- Shields an induction coil from the hot drum that it heats.
- It lies in the hollow of the coil's moulded carrier, a spherical dish of 158 mm inside radius that reaches 44° from its axis all round.
- The drum turns 6 to 8.5 mm off that surface out to 40° from the dish's axis, but closes to under 4 mm at one side of the rim. It reaches 250 °C and may run out by 1 mm.
- The coil's field, about 31 kHz and 5 kW, passes through the barrier and must not heat it.
- The winding behind the carrier reaches 42° from the dish's axis, and has to stay under 140 °C.
- Sauce or wash water may reach it.
- No load but its own weight, through tilts of 93°.
- 500 a year.

Metal is out, since the field would heat it, and most plastics don't last at 250 °C. I use ceramic-fibre felt, formed over a spherical tool to fit the carrier and glued in. A silicone skin seals it, so it soaks up neither sauce nor water. The fibre is the body-soluble kind, alkaline-earth silicate, since dust of the usual aluminosilicate fibre may cause cancer in those who cut and form it.

Thickness is a balance between insulation and running room. At 3 mm the felt leaves at least 3 mm of air to the drum out to 40° from the axis, and 2.2 mm at the closest side of the rim, which covers the 1 mm run-out with a margin, and that air insulates as well. Whether the winding stays under 140 °C is to be tested with the coil's own losses.

The dish is a plain cap of constant thickness, without holes. It reaches 43° from the axis, which makes it 216 mm across and 42 mm deep. Its edge is cut flat, so the full 3 mm ends at 41.8°, within 1 mm of the winding's own end at 42°. A dish to 39° would leave the winding's outermost turn with only the carrier's wall to shield it from the drum's heat, and one to 42° would thin to nothing over that turn. The felt stops 3 mm inside the carrier's edge, since going on to the edge would cut the air at the closest from 2.2 mm, twice the run-out, to 1.6 mm.

The model, in CadQuery:

```python
"""Heat barrier: felt of alkaline-earth silicate fibre, sealed with a skin of silicone."""

import math
import cadquery as cq


def polar(r, angle):
    return r * math.cos(math.radians(angle)), r * math.sin(math.radians(angle))


def below(r, angle):
    """The point of the profile at a radius and an angle from the bottom of the axis."""
    down, out = polar(r, angle)
    return out, -down


BARRIER_T, BARRIER_TO = 3, 43  # the edge is cut flat, so the full thickness ends at 41.8 degrees, where the winding does
FORMER_R = 158

inner_r = FORMER_R - BARRIER_T
inner_to = math.degrees(math.acos(polar(FORMER_R, BARRIER_TO)[0] / inner_r))

barrier = (
    cq.Workplane("XZ")
    .moveTo(0, -FORMER_R)
    .threePointArc(below(FORMER_R, BARRIER_TO / 2), below(FORMER_R, BARRIER_TO))
    .lineTo(*below(inner_r, inner_to))
    .threePointArc(below(inner_r, inner_to / 2), (0, -inner_r))
    .close()
    .revolve(360, (0, 0, 0), (0, 1, 0))
)

result = barrier
```
